- A gear on a servo motor's shaft that starts the drive of an arm's waist.
- All depths are from the motor's mounting face, along the shaft.
- Shaft: 35 mm, with a shoulder of 43 at 9 and its end at 79. The key is 10 wide, 61 long, and stands 3 above the shaft. The end has an M12 thread.
- Mating gear: module 3, 20°, 46 teeth, between 49 and 79, its axis 111 away. Backlash about 0.16.
- Motor and gear go in together through a 114.3 bore.
- Torque: 35 N m steady, 88 peak, reversing many times a minute.
- Grease-filled chamber. No tooth grinding in our shop.
- Yearly need: 400.

With 111 between the axes the gear gets 2 × 111 / 3 − 46 = 28 teeth. Its tip diameter is 90, which passes the 114.3 bore.

The teeth are 32 wide and overlap the mating gear by 1 on each side, so small errors along the shaft cost no contact. Behind them a plain hub of 61 runs back to the shaft's shoulder. The piece is 71 long and stands 1 mm past the shaft's end. A washer and end screw therefore clamp the gear against the shoulder. The key can't rattle as the torque reverses if friction there, at 0.15 on a mean radius of 20, carries the peak. That takes 88,000 / 20 / 0.15 = 29 kN, and an M12 screw of class 10.9 gives about 60. A common washer 4 thick would dish into that 1 mm at about 7 kN, so the washer must be 10 thick, of the gear's own tempered steel.

At 88 N m the key's flank bears 88,000 / 17.5 / (61 × 3) = 27 MPa, the teeth bend with about 66 MPa, and their flanks see an estimated 520. Tempered 42CrMo4 takes all that without hardening. The bore is ground to 35.03, the keyway broached, and the teeth are hobbed to finished size.

The part in CadQuery (millimetres):

```python
"""Waist pinion. z = 0 is its toothed end, 80 from the motor's mounting face; z runs back toward the motor."""

import math
import cadquery as cq

SLIP = 0.03
KEY_PLAY = 0.07  # keyways are D10 of DIN 6885; the end screw clamps the gear, so that the key doesn't rattle
shaft, reach, key = 35, 79, 10  # the waist motor's
SHAFT_COLLAR = 9  # motor face to the shaft's shoulder
module, teeth, wide = 3, 28, 32
BACKLASH = 0.16  # the teeth are hobbed last, in steel tempered to 30 HRC, so that no quench warps them; their flanks see 520 MPa at peak torque and bear 700

pitch_r = module * teeth / 2
tip_d = module * (teeth + 2)
pinion_length = reach + 1 - SHAFT_COLLAR
keyway_top = shaft / 2 + 3.3  # DIN 6885


def polar(r, angle):
    return r * math.cos(math.radians(angle)), r * math.sin(math.radians(angle))


def tooth_gap():
    """The gap between involute teeth of 20 degrees, centred on +x."""
    base, root, tip = pitch_r * math.cos(math.radians(20)), pitch_r - 1.25 * module, tip_d / 2 + 0.3
    involute = lambda r: math.tan(math.acos(min(base / r, 1))) - math.acos(min(base / r, 1))
    half = lambda r: math.degrees((math.pi * module / 2 + BACKLASH / 2) / (2 * pitch_r) + involute(r) - involute(pitch_r))
    radii = [root + (tip - root) * k / 5 for k in range(6)]
    left, right = ([polar(r, side * half(r)) for r in radii] for side in (1, -1))
    return (
        cq.Workplane("XY", origin=(0, 0, -1))
        .moveTo(*left[0])
        .spline(left[1:], includeCurrent=True)
        .lineTo(*right[-1])
        .spline(right[-2::-1], includeCurrent=True)
        .close()
        .extrude(wide + 2)
    )


tip = tip_d / 2
hub = round(1.75 * shaft) / 2
bore = (shaft + SLIP) / 2
chamfer = 1

# The turned blank, every outer corner chamfered
result = (
    cq.Workplane("XZ")
    .polyline([
        (bore + chamfer, 0),
        (tip - chamfer, 0),
        (tip, chamfer),
        (tip, wide - chamfer),
        (tip - chamfer, wide),
        (hub, wide),
        (hub, pinion_length - chamfer),
        (hub - chamfer, pinion_length),
        (bore + chamfer, pinion_length),
        (bore, pinion_length - chamfer),
        (bore, chamfer),
    ])
    .close()
    .revolve(360, (0, 0, 0), (0, 1, 0))
)

# Teeth; one stands on +x
gap = tooth_gap()
for k in range(teeth):
    result = result.cut(gap.rotate((0, 0, 0), (0, 0, 1), 360 * (k + 0.5) / teeth))

# Keyway
result = result.cut(
    cq.Workplane("XY").box(keyway_top, key + KEY_PLAY, pinion_length, centered=(False, True, False))
)
```
